This is the moving half of a drone arm's fold joint. Datum: x runs outward from the joint face, y = 0 and z = 0 are the arm's axis, and the fold pin is parallel to z.

- Arm tube: 30 mm, starting at x = 9, with a level 3.3 mm cross hole at x = 27.5.
- A 24.9 mm cable liner passes through the joint face and springs out behind x = 9.
- Fold pin: 5 mm, at x = 0, y = 22, in a fork open from z = -8.1 to 8.5. A 0.5 mm washer lies on top.
- Folded by 150° toward +y, it must land on a flat in the fork, 5 mm from the pin's axis, whose normal points from the pin at -110° from +x.
- Lock guide: 12.04 mm shank along y at x = -7, pressed in between y = -23 and -38. The fixed half reaches y = -22.5 there.
- Loads: 102 N of lift at x = 239, and 1,150 N of clamping on the joint face.
- 1,600 a year.

Tube grip, knuckle and guide hole must agree closely, so I mill all three in one piece of 6061-T6, cross-drill it in a jig and anodise it.

The joint carries 102 x 0.239 = 24.4 N m. The sleeve holds the tube over 38 mm, with a wall of about 2 mm. A 2.5 mm slit and two M3 pinch screws in a lug on top close it, and the rivet hole repeats the tube's.

A flange 13 mm thick joins the sleeve to both sides. On one, a knuckle 16 mm high surrounds the pin with 2 mm of metal. Its heel is a flat 5 mm from the pin's axis, sloped 10°, which lies face to face on the fork's stop at 150°.

On the other side a tongue reaches back over the fixed half with 0.5 mm of clearance. It is 15 mm deep, so the whole shank of the lock guide is held.

CAD program (FreeCAD, mm):

```python
"""Outer socket."""

import math
import FreeCAD as App
import Part
from FreeCAD import Vector

TUBE_D = 30
M3_CLEAR = 3.4
SOCKET_LONG, SOCKET_D, SOCKET_STOP, SOCKET_WAY, FLANGE = 47, 34, 9, 25, 13
LUG_LONG, LUG_WIDE, LUG_TOP, LUG_COVE, PINCH_Z, SLIT, SLIT_LONG = 12, 13, 25, 5.2, 21.2, 2.5, 26
PINCH_AT = (SOCKET_LONG - 3, SOCKET_LONG - LUG_LONG + 3)
RIVET_AT = 27.5
RIVET_HOLE = 3.3
PIVOT_Y = 22
PIVOT_D = 5
KNUCKLE_R = 4.5
KNUCKLE_HALF = 8
KNUCKLE_COVE = 4.1
HINGE_COVE = 3.2
HEEL = 5
HEEL_SLOPE = 10
LOCK_X = -7
TONGUE_IN = 23
TONGUE_OUT = 38
TONGUE_END = -16
GUIDE_D = 12
sin = lambda degrees: math.sin(math.radians(degrees))
cos = lambda degrees: math.cos(math.radians(degrees))
tan = lambda degrees: math.tan(math.radians(degrees))


def outline(*items):
    """A face in XY through points (x, y) and arcs (x, y, radius, from, to), joined by straight lines."""
    edges, first, last = [], None, None
    for item in items:
        if len(item) == 2:
            start = end = Vector(item[0], item[1], 0)
            arc = None
        else:
            x, y, radius, a0, a1 = item
            start, middle, end = [Vector(x + radius * cos(a), y + radius * sin(a), 0) for a in (a0, (a0 + a1) / 2, a1)]
            arc = Part.Arc(start, middle, end).toShape()
        if last is None:
            first = start
        elif last.distanceToPoint(start) > 1e-6:
            edges.append(Part.LineSegment(last, start).toShape())
        if arc:
            edges.append(arc)
        last = end
    if last.distanceToPoint(first) > 1e-6:
        edges.append(Part.LineSegment(last, first).toShape())
    return Part.Face(Part.Wire(edges))


def socket_section(x, bar=None):
    """The sleeve with its pinch lug, and any bar (y0, y1, half height) across it, coved for the cutter."""
    r = SOCKET_D / 2
    w = LUG_WIDE / 2
    cx = w + LUG_COVE
    cy = math.sqrt((r + LUG_COVE) ** 2 - cx ** 2)
    a = math.degrees(math.atan2(cy, cx))
    right = [(w - 2, LUG_TOP - 2, 2, 90, 0), (cx, cy, LUG_COVE, 180, 180 + a)]
    left = [(-cx, cy, LUG_COVE, -a, 0), (2 - w, LUG_TOP - 2, 2, 180, 90)]
    if bar:
        y0, y1, half = bar
        hy = half + HINGE_COVE
        hx = math.sqrt((r + HINGE_COVE) ** 2 - hy ** 2)
        b = math.degrees(math.atan2(hy, hx))
        around = [
            (0, 0, r, a, b),
            (hx, hy, HINGE_COVE, 180 + b, 270),
            (y1, half),
            (y1, -half),
            (hx, -hy, HINGE_COVE, 90, 180 - b),
            (0, 0, r, -b, b - 180),
            (-hx, -hy, HINGE_COVE, b, 90),
            (y0, -half),
            (y0, half),
            (-hx, hy, HINGE_COVE, -90, -b),
            (0, 0, r, 180 - b, 180 - a),
        ]
    else:
        around = [(0, 0, r, a, -180 - a)]
    section = outline(*right, *around, *left)
    # x of the section along Y, y along Z
    section.Placement = App.Placement(Vector(x, 0, 0), App.Rotation(Vector(1, 1, 1), 120))
    return section


def socket_sleeve(flange):
    """The flange with the sleeve, its bores, slit and cross holes."""
    r = SOCKET_D / 2
    sleeve = socket_section(FLANGE).extrude(Vector(SOCKET_LONG - FLANGE, 0, 0))
    sleeve = sleeve.fuse(flange).removeSplitter()
    long = SOCKET_LONG - LUG_LONG
    sleeve = sleeve.cut(Part.makeBox(2 * long, 2 * SOCKET_D, 10, Vector(-long, -SOCKET_D, r)))

    bore = TUBE_D / 2 + 0.025
    points = [(0, 0), (SOCKET_WAY / 2 + 0.5, 0), (SOCKET_WAY / 2, 0.5), (SOCKET_WAY / 2, SOCKET_STOP), (bore, SOCKET_STOP),
              (bore, SOCKET_LONG - 0.5), (bore + 0.5, SOCKET_LONG), (0, SOCKET_LONG), (0, 0)]
    half_section = Part.Face(Part.makePolygon([Vector(x, 0, -radius) for radius, x in points]))
    sleeve = sleeve.cut(half_section.revolve(Vector(0, 0, 0), Vector(1, 0, 0), 360))

    slit = outline((SOCKET_LONG - SLIT_LONG + SLIT / 2, 0, SLIT / 2, 90, 270), (SOCKET_LONG + 1, -SLIT / 2), (SOCKET_LONG + 1, SLIT / 2))
    slit.translate(Vector(0, 0, 10))
    sleeve = sleeve.cut(slit.extrude(Vector(0, 0, LUG_TOP)))

    for x in PINCH_AT:
        at = Vector(x, 0, PINCH_Z)
        sleeve = sleeve.cut(Part.makeCylinder(1.5, LUG_WIDE, at, Vector(0, 1, 0)))
        sleeve = sleeve.cut(Part.makeCylinder(M3_CLEAR / 2, LUG_WIDE, at, Vector(0, -1, 0)))
    sleeve = sleeve.cut(Part.makeCylinder(RIVET_HOLE / 2, SOCKET_D + 2, Vector(RIVET_AT, -r - 1, 0), Vector(0, 1, 0)))
    return sleeve.removeSplitter()


HEEL_Y = PIVOT_Y + HEEL / cos(HEEL_SLOPE) + FLANGE * tan(HEEL_SLOPE)


def outer_plan():
    """The tongue for the lock on -y; on +y the knuckle, whose heel stops the fold."""
    start = 90 + HEEL_SLOPE + math.degrees(math.acos(KNUCKLE_R / HEEL))
    # Round the pin. On the side that stands over the joint face it runs out as the cutter leaves it.
    foot = PIVOT_Y - KNUCKLE_R
    drop = math.sqrt((KNUCKLE_R + KNUCKLE_COVE) ** 2 - KNUCKLE_COVE ** 2)
    cove_y = PIVOT_Y - drop
    turn = math.degrees(math.atan2(drop, KNUCKLE_COVE))
    run_out = math.degrees(math.asin((foot - cove_y) / KNUCKLE_COVE))
    slope = math.degrees(math.atan2(TONGUE_OUT - TONGUE_IN, FLANGE - 3))
    return outline(
        (0, PIVOT_Y, KNUCKLE_R, start, 180 + turn),
        (-KNUCKLE_COVE, cove_y, KNUCKLE_COVE, turn, run_out),
        (0, foot),
        (0, -TONGUE_IN),
        (TONGUE_END, -TONGUE_IN),
        (TONGUE_END + 3, -TONGUE_OUT + 3, 3, 180, 270),
        (3 - 3 * tan(slope / 2), -TONGUE_OUT + 3, 3, 270, 270 + slope),
        (FLANGE, -TONGUE_IN),
        (FLANGE, HEEL_Y),
        (-HEEL * sin(HEEL_SLOPE), PIVOT_Y + HEEL * cos(HEEL_SLOPE)),
    )


# The section runs 1 past the plan all round, so the plan alone sets the outline
flange = socket_section(TONGUE_END - 1, (-TONGUE_OUT - 1, HEEL_Y + 1, KNUCKLE_HALF)).extrude(Vector(FLANGE - TONGUE_END + 2, 0, 0))
plan = outer_plan()
plan.translate(Vector(0, 0, -SOCKET_D))
flange = flange.common(plan.extrude(Vector(0, 0, 2 * SOCKET_D)))

socket = socket_sleeve(flange)
socket = socket.cut(Part.makeCylinder(PIVOT_D / 2, SOCKET_D, Vector(0, PIVOT_Y, -SOCKET_D / 2)))
socket = socket.cut(Part.makeCylinder(GUIDE_D / 2, TONGUE_OUT - TONGUE_IN, Vector(LOCK_X, -TONGUE_OUT, 0), Vector(0, 1, 0)))

result = socket
Part.show(result)
```
